When our circuit breaker trips, its main link has to slip off the latch without scraping. A roller in the latch makes that possible, and this note is about the roller.

It turns on a 6 mm pin, 34 mm from the main link's pivot. A bought composite bush runs on the pin: 8.03 mm outside, 10 mm long. The bush must turn with the roller. The latch's two plates stand 12.6 mm apart, and the main link between them is 12 mm wide.

The link's step, rounded to 3 mm radius, leans on the roller with a torque of 65 N·m, so about 1.9 kN. It may stand like that for months and must then let go at once. The step will be cut to suit your diameter.

4,000 a year. Dry indoor air, no regreasing.

Months of standing load on one line make surface hardness the main demand. With a 6 mm roller radius against the 3 mm step, 1.9 kN over about 11.4 mm gives a contact pressure of roughly 1,750 MPa. A soft roller would take a dent there and catch on it. I choose 100Cr6, a bearing steel that hardens right through, and turn it from bar.

The length is 12 mm, the full width of the main link, with 0.3 mm of play to each latch plate.

The bore is 8.0 mm, so the 8.03 mm bush is pressed in and turns with the roller. It then runs on the pin at 1,900/(6 × 10) = 32 MPa. At 12 mm outside diameter, 2 mm of steel remain round the bush. The outer edges are chamfered by 0.3 mm.

CAD program (FreeCAD, mm):

```python
"""Latch roller."""

import FreeCAD as App
import Part
from FreeCAD import Vector

LINK_T = 4
LATCH_ROLLER_R = 6

outside = 2 * LATCH_ROLLER_R
bore = 8
length = 3 * LINK_T
lead = 0.3

# A turned body along z, with a lead-in at both ends
body = Part.makeCylinder(outside / 2, length)
rims = [e for e in body.Edges if isinstance(e.Curve, Part.Circle)]
body = body.makeChamfer(lead, rims)
body = body.cut(Part.makeCylinder(bore / 2, length + 2, Vector(0, 0, -1)))

result = body
Part.show(result)
```
